Each of five motor controllers on an electric aircraft needs cooling, so we want 50 of these a year, all alike.

The part closes a round seat of 74 mm bore and has 16 mm of depth. Datum is the seat's axis and the face that carries the controller. Two controllers must fit that face: one 42 x 24 mm, set 4 mm off centre along y, and one 26 x 50, its length along y. Air flows along y over the other side. M3 screws with heads up to 5.7 mm across come through from the air side at x ±20, y ±22.

A controller sheds about 20 W in a steady hover. In four of the five places the part is also the floor of a housing that rain can enter, and the aircraft may stand nose down or on a slope. Water mustn't collect round the electronics. In the fifth place a foam seal covers the face all round the controller, and shuts any drain there.

The part is a flat seat, a lid and a radiator at once. I mill it from aluminium 6061-T6: fins, holes and rim from one side, then the controller's face flat from the other. It is anodised against rain.

The disc is 73 mm across and 2 mm thick, with six fins 13 mm high along the airflow; together 15 mm, inside the 16 mm of depth. The fins are 1.5 mm thick at 10 mm pitch. The 8.5 mm channels admit a stout cutter, and the screws at x ±20 fall in the middle of a channel, where their heads fit.

Fins and base give about 0.014 m². With 60 W/m²K under a rotor, 20 W warms them by about 24 K; that is to be measured.

Four 6 mm drains lie 31 mm out, ahead, behind and to both sides. All clear both controllers, and one is near the lowest point when the aircraft leans straight ahead, back or to a side. When it leans diagonally, that point is midway between two drains. Their lower edges are then 31 x cos 45° + 3 = 24.9 mm down the slope from the centre, and the rim 36.5 mm, so at 10° up to 11.6 x tan 10° = 2 mm of water stays at the rim. At the nearest corner of the 42 x 24 controller, which is potted, it is 0.2 mm deep. That misses the need: water mustn't collect there.

The two drains at the sides must therefore give way to four of the same size, at x ±30, y ±10. They clear the fins, the screws and both controllers. The worst lean is then 55° from the x axis: the nearest drain's lower edge is 31 x sin 55° + 3 = 28.4 mm down the slope, and the controller's corner 21 x cos 55° + 16 x sin 55° = 25.2 mm, so the water ends 3 mm short of it.

The part in CadQuery (millimetres):

```python
"""Heat sink. The controller's face at z = 0, the fins upward."""

import cadquery as cq

PLATE_D = 73
POD_SCREWS = [(x, y) for x in (-20, 20) for y in (-22, 22)]
SINK_T = 2
SINK_FIN = 13
SINK_PITCH = 10
SINK_FIN_T = 1.5
SINK_FINS = 6
SINK_DRAIN_D, SINK_DRAINS = 6, [(31, 0), (0, 31), (-31, 0), (0, -31)]  # in four of the five places the heat sink is a housing's floor, and rain leaves here
SINK_FIN_XS = [(k - (SINK_FINS - 1) / 2) * SINK_PITCH for k in range(SINK_FINS)]
M3_CLEAR = 3.4

plate = (
    cq.Workplane("XY")
    .circle(PLATE_D / 2)
    .pushPoints(POD_SCREWS)
    .circle(M3_CLEAR / 2)
    .pushPoints(SINK_DRAINS)
    .circle(SINK_DRAIN_D / 2)
    .extrude(SINK_T)
)

fins = (
    cq.Workplane("XY")
    .workplane(offset=SINK_T)
    .pushPoints([(x, 0) for x in SINK_FIN_XS])
    .rect(SINK_FIN_T, PLATE_D)
    .extrude(SINK_FIN)
    .intersect(cq.Workplane("XY").circle(PLATE_D / 2).extrude(SINK_T + SINK_FIN))
)

result = plate.union(fins)
```
